A 7 kg battery pack, 156 mm wide, 216 long and 120 high, stands on a flat steel tray in a delivery robot and must stay down even if the robot is turned over in transport, when it pulls with 69 N. Taking the tray's top and the pack's centre line as datum, the tray has four M4 threads, 91 either side and 12 before and behind the part's middle, and its top ends about 100 out. The pack's middle lies 36 behind the part's. A foam pad, 4 thick, 40 across the pack and 15 along it, lies between part and pack and should be squeezed to 3. The next plate is 131 above the tray. Technicians slide the pack out lengthwise without removing this part. Dry indoor use, 1,500 a year.

The pack slides out underneath, so the part is a bridge: one strip of 2 mm DC01, laser-cut and bent four times into a hat shape. It needs no tool of its own.

Its legs stand 0.5 from the pack's sides, which guides the pack as it slides. The top's underside is 123 above the tray, so the 4 mm pad is squeezed to 3 and stops rattling. The top face at 125 leaves 6 under the next plate.

Upside down, the pack hangs 36 behind the strap's middle and tips until its front end, 72 before that middle, presses on the tray. The strap then carries 69 x 108 / 72 = 104 N. Spread over the pad's 40 in the middle of a 159 span, this gives at most 104 / 2 x (159 / 2 - 40 / 4) = 3,610 N mm. A strip 44 wide has a section modulus of 44 x 2^2 / 6 = 29 mm3, so the stress is 123 MPa, below the steel's yield of at least 140.

The feet end at 98, on the tray, with two 4.5 holes each, far enough from the bend for the screw heads to lie flat. Tumbling takes off the burrs, and zinc plating stops rust.

The model, in build123d:

```python
"""Battery strap."""

import math
from build123d import *

CLEAR = {3: 3.4, 4: 4.5, 5: 5.5, 6: 6.6}
SHEET = 2


def pair(*spots):
    return [(s * x, *rest) for x, *rest in spots for s in (-1, 1)]


BATTERY = (156, 216, 120)
TRAY_X = 100
STRAP_Y = -130
STRAP_SCREWS = pair((91, STRAP_Y - 12), (91, STRAP_Y + 12))
PAD_T = 3
Y = Vector(0, 1, 0)
Z = Vector(0, 0, 1)


def cut(*shapes):
    add(shapes, mode=Mode.SUBTRACT)


def rod(at, way, d, length, taper=0):
    """A cylinder from a point; with a taper in degrees it widens on its way."""
    plane = Plane(Vector(at), z_dir=way)
    return Solid.make_cone(d / 2, d / 2 + length * math.tan(math.radians(taper)), length, plane) if taper else Solid.make_cylinder(d / 2, length, plane)


def both_sides(half):
    """An outline from its right half."""
    return [*half, *((-x, z) for x, z in reversed(half) if x)]


def through(outline, y0, y1):
    """An outline in x and z, drawn out from y0 to y1."""
    return Solid.extrude(Plane.XZ.offset(-y0) * outline, Y * (y1 - y0))


def bent(points, t=SHEET):
    """The section of a bent sheet from the corners of its middle line; the inside radius is one thickness."""
    line = [Vector(p) for p in points]
    normals = [(b - a).normalized().cross(Z) for a, b in zip(line, line[1:])]
    mitres = [normals[0], *((a + b) / (1 + a.dot(b)) for a, b in zip(normals, normals[1:])), normals[-1]]
    sides = {s: [p + m * s * t / 2 for p, m in zip(line, mitres)] for s in (1, -1)}
    face = Face(Wire.make_polygon(sides[1] + sides[-1][::-1]))
    for k in range(1, len(line) - 1):
        outside = 1 if normals[k - 1].cross(normals[k]).Z > 0 else -1
        for s, radius in ((-outside, t), (outside, 2 * t)):
            face = face.fillet_2d(radius, [face.vertices().sort_by_distance(sides[s][k])[0]])
    return face


def holes(spots, d, z0=-1, z1=10):
    cut(*(rod((x, y, z0), Z, d, z1 - z0) for x, y, *_ in spots))


x = BATTERY[0] / 2 + 1.5
with BuildPart() as strap:
    add(through(bent(both_sides([(TRAY_X - 2, SHEET / 2), (x, SHEET / 2), (x, BATTERY[2] + PAD_T + SHEET / 2)])), -22, 22))
    holes([(u, y - STRAP_Y) for u, y in STRAP_SCREWS], CLEAR[4])

result = strap.part
```
